Each of a robot's two shoulder drives needs a piece that joins servo motor to reducer and closes the reducer's grease room. The axis is horizontal. Datum is the reducer's outer flange face.

- Reducer: flange 325 mm, sixteen M12 screws on a 304 mm circle, which also go on into the robot's frame; spigot 256 mm, 8 mm high; an O-ring of 268 x 4 mm lies in the flange's outer face.
- Its carrier turns inside, 226 mm across and up to 23 mm high.
- Its input gear, 50 mm across, ends at 56 mm. There it must meet the motor shaft's shoulder, which lies 7 mm beyond the motor's face.
- Motor: 31 kg, flange 180 mm square, pilot 114.3 mm, four M12 on a 200 mm circle, 82 N m at peak.
- Grease must be able to leave, and to be drained.
- 400 a year; wet glaze dust.

The input gear fixes the height: 56 + 7 = 63 mm from reducer to motor face. Between them I need a stiff, grease-tight dome. Ductile iron, sand-cast and milled from both sides, gives it with little to cut away.

The rim is 18 mm thick, cut down to 16 mm under the screws' heads, and as wide as the reducer's flange, so one ring of M12 screws holds adapter and reducer to the frame. Inside is a room 236 mm across and 27 mm deep, which clears the turning carrier by 5 mm around and 4 mm above.

That leaves 36 mm of iron under the motor, enough for M12 threads 23 mm deep. The middle is bored in steps: 114.3 mm for the motor's pilot, then 72 mm for a lip seal on the 50 mm gear. The 256 mm seat and the 114.3 mm bore are finished to H7 on the mill, because together they centre the motor on the reducer.

Two M10x1 ports lie opposite each other, 106 mm from the axis and beside the motor's flange. The upper lets grease out during filling, and the lower drains it.

The model, in CadQuery:

```python
"""Motor adapter. Its axis, level in the robot, is drawn along z, from the reducer's flange face at z = 0 toward the motor; y is the robot's vertical."""

import cadquery as cq

STOCK = 3
LEAD_IN = 0.8
CLAMP_HOLE = 6.6
CLAMP_SINK = (14, 7)
STEP_LEAD_IN = 0.5
RIM_BREAK = 1
DRILL_POINT = 0.6  # the slope of a cone of 118 degrees

INPUT_SEAL = (50, 72, 8)
MOTOR_PILOT, MOTOR_CIRCLE = 114.3, 200
REDUCER_FLANGE = 325
CASE_BOLTS = (16, 304, 12)
CASE_CLEAR = 13.5
ARM_REDUCER_SPIGOT = 256
ADAPTER_FLANGE, ADAPTER_DOME, ADAPTER_HIGH, ADAPTER_ROOM = 16, 276, 63, (236, 27)


def turned(profile):
    """A solid of revolution about z, from (radius, z) corners."""
    return cq.Workplane("XZ").polyline(profile).close().revolve(360, (0, 0, 0), (0, 1, 0))


# casting, with stock on the machined faces
rim, dome, room = REDUCER_FLANGE / 2, ADAPTER_DOME / 2, ADAPTER_ROOM[0] / 2
adapter = turned([
    (room + 2, -STOCK), (rim + 0.5, -STOCK),
    (rim, ADAPTER_FLANGE + 2), (dome + 1, ADAPTER_FLANGE + 2),
    (dome - 1, ADAPTER_HIGH + STOCK), (0, ADAPTER_HIGH + STOCK),
    (0, ADAPTER_ROOM[1]), (room, ADAPTER_ROOM[1]),
])
adapter = (
    adapter.edges()
    .filter(lambda e: e.geomType() == "CIRCLE" and round(e.radius()) in (room, dome + 1))
    .fillet(2.5)
)

# reducer seat, with the cast rim's edge broken
edge = rim + 0.5
spigot = ARM_REDUCER_SPIGOT / 2
adapter = adapter.cut(turned([
    (0, -STOCK - 2), (edge + RIM_BREAK, -STOCK - 2),
    (edge + RIM_BREAK, 2 * RIM_BREAK), (edge - RIM_BREAK, 0),
    (spigot + LEAD_IN, 0), (spigot, LEAD_IN), (spigot, 9), (0, 9),
]))

# motor seat: pilot, input seal and shaft passage
edge = dome - 1
pilot, seal, passage = MOTOR_PILOT / 2, INPUT_SEAL[1] / 2, 58 / 2
adapter = adapter.cut(turned([
    (0, ADAPTER_HIGH + STOCK + 2), (edge + RIM_BREAK, ADAPTER_HIGH + STOCK + 2),
    (edge + RIM_BREAK, ADAPTER_HIGH - 2 * RIM_BREAK), (edge - RIM_BREAK, ADAPTER_HIGH),
    (pilot + LEAD_IN, ADAPTER_HIGH), (pilot, ADAPTER_HIGH - LEAD_IN), (pilot, ADAPTER_HIGH - 6),
    (seal + STEP_LEAD_IN, ADAPTER_HIGH - 6), (seal, ADAPTER_HIGH - 6 - STEP_LEAD_IN), (seal, ADAPTER_HIGH - 23),
    (passage, ADAPTER_HIGH - 23), (passage, ADAPTER_ROOM[1] - 1), (0, ADAPTER_ROOM[1] - 1),
]))

# holes by which the casting is screwed down for milling, sunk in the reducer's face
r, (head, sink) = CLAMP_HOLE / 2, CLAMP_SINK
clamp = turned([
    (0, -1), (head / 2, -1), (head / 2, sink),
    (r, sink + DRILL_POINT * (head / 2 - r)), (r, 22), (0, 22),
])
adapter = adapter.cut(
    cq.Workplane("XY")
    .polarArray(304 / 2, -11.25, 360, 4)
    .eachpoint(lambda loc: clamp.val().moved(loc))
)

# case screws, in spot-faced seats
adapter = (
    adapter.copyWorkplane(cq.Workplane("XY", origin=(0, 0, ADAPTER_FLANGE + 2)))
    .polarArray(CASE_BOLTS[1] / 2, 0, 360, CASE_BOLTS[0])
    .cboreHole(CASE_CLEAR, 20, 2, 24)
)

# motor: M12 threads, 23 deep, over their core holes
adapter = (
    adapter.copyWorkplane(cq.Workplane("XY", origin=(0, 0, ADAPTER_HIGH)))
    .polarArray(MOTOR_CIRCLE / 2, 45, 360, 4)
    .cboreHole(10.2, 12, 23, 27)
)

# grease outlet and drain
adapter = (
    adapter.copyWorkplane(cq.Workplane("XY", origin=(0, 0, ADAPTER_HIGH)))
    .pushPoints([(0, 212 / 2), (0, -212 / 2)])
    .hole(10, 40)
)

result = adapter
```
